A warehouse robot lifts a 600 x 400 mm tote on two flat arms, left and right, which pass on either side of a 120 mm wide rack tongue on the centre line. From the robot's centre (X forward, Y outward), each arm rests on two posts with M6 threads at (±130, 200) and carries four plastic guides, each on two 4.2 mm tapping screws: at X 0 and -207 with Y 160.5 and 193.5, and at Y 110 with X ±260.5 and ±293.5; on one side a sensor looks up at (50, 172). A single end guide may bear 147 N, the robot must turn within an 800 mm circle and pass a 550 mm bay, and 2,000 arms are made a year.

Left and right differ only by being turned over, so one laser-cut profile serves both. The sensor's 20 mm hole is cut in every arm, though only one side uses it.

The end guides hang about 150 mm beyond the posts, which sets the thickness. In 8 mm 6061-T6, 100 mm wide there, 147 N bends the arm by 147 x 150³ / (3 x 69,000 x 4,267) = 0.56 mm; the guide's 90 mm offset from the posts' line adds about 0.4 mm of twist. A 5 mm plate would bend by 2.3 mm.

The inner edge is at Y 80 at the ends, where the guides need support, so the tongue has 20 mm on each side. In the middle it draws back to Y 144 to save weight.

The outer edge is at Y 244. The front corner is cut to a 374 mm radius, so the arms turn in a 748 mm circle. Powder coat protects the arm.

The model, in build123d:

```python
"""Tray arm. The left arm; turned over it is the right one. Its nose follows the spin circle."""

import math
from build123d import *

X, Y, Z = Vector(1, 0, 0), Vector(0, 1, 0), Vector(0, 0, 1)
SIDES = (1, -1)  # left and right, or front and rear
CLEAR = {3: 3.4, 4: 4.5, 5: 5.5, 6: 6.6, 12: 12.5}  # ISO 273, medium; M12 is closer
POST_X = 130
POST_Y = 200
ARM_T = 8
ARM_X = 343
ARM_Y = 244
SPIN_R = 374
ARM_TIP_Y, ARM_INNER_Y, ARM_KNEES, ARM_HEEL = 80, 144, (165, 258), (242, 128)
GUIDE_SCREWS = (-9, -42)
TOTE_L = 600
TOTE_W = 400
TOTE_PLAY = 2.5
SIDE_GUIDES_X, END_GUIDE_Y, GUIDE_HOLE = (0, -207), 110, 4.8
GUIDES = [(x, TOTE_W / 2 + TOTE_PLAY, Y) for x in SIDE_GUIDES_X] + [(s * (TOTE_L / 2 + TOTE_PLAY), END_GUIDE_Y, X * s) for s in SIDES]
TOTE_SENSOR_X = 50
TOTE_SENSOR_Y = -172
CUT, KEEP = Mode.SUBTRACT, Mode.INTERSECT
STANDING = (Align.CENTER, Align.CENTER, Align.MIN)


def at(point, z=Z, x=None):
    """The place at a point whose Z and X axes point those ways."""
    return Location(Plane(origin=point, z_dir=z, x_dir=x))


def level(points, z):
    return [(x, y, z) for x, y in points]


def rods(points, way, d, length, mode=Mode.ADD):
    with Locations(*[at(p, way) for p in points]):
        Cylinder(d / 2, length, align=STANDING, mode=mode)


def disc(d, z0, z1, mode=Mode.ADD):
    rods([(0, 0, z0)], Z, d, z1 - z0, mode)


def holes(points, way, d, depth):
    rods(points, way, d, depth, CUT)


def outline(points, radius=0):
    """A polygon; a third number on a point is its own corner radius."""
    with BuildSketch() as sketch:
        with BuildLine():
            Polyline([p[:2] for p in points], close=True)
        make_face()
        for p in points:
            if r := p[2] if len(p) > 2 else radius:
                fillet(sketch.vertices().sort_by_distance((*p[:2], 0))[0], r)
    face = sketch.face()
    return face if face.normal_at().Z > 0 else -face


def prism(shape, z0, z1, plane=Plane.XY, mode=Mode.ADD):
    extrude(plane.offset(z0) * shape, amount=z1 - z0, dir=plane.z_dir, mode=mode)


def guide_screws():
    return [(x + u * way.X, y + u * way.Y) for x, y, way in GUIDES for u in GUIDE_SCREWS]


near, far = ARM_KNEES
shape = outline([(ARM_X, ARM_TIP_Y), (ARM_X, ARM_Y, 0), (-ARM_HEEL[0], ARM_Y), (-ARM_X, ARM_HEEL[1]), (-ARM_X, ARM_TIP_Y),
                 (-far, ARM_TIP_Y, 30), (-near, ARM_INNER_Y, 60), (near, ARM_INNER_Y, 60), (far, ARM_TIP_Y, 30)], 12)
with BuildPart() as arm:
    prism(shape, 0, ARM_T)
    disc(2 * SPIN_R, 0, ARM_T, KEEP)
    fillet([e for e in arm.edges().filter_by(Axis.Z) if math.hypot(e.center().X, e.center().Y) > SPIN_R - 1], 60)
    holes([(s * POST_X, POST_Y, 0) for s in SIDES], Z, CLEAR[6], ARM_T)
    holes(level(guide_screws(), 0), Z, GUIDE_HOLE, ARM_T)
    holes([(TOTE_SENSOR_X, -TOTE_SENSOR_Y, 0)], Z, 20, ARM_T)  # the tote sensor looks through

result = arm.part
```
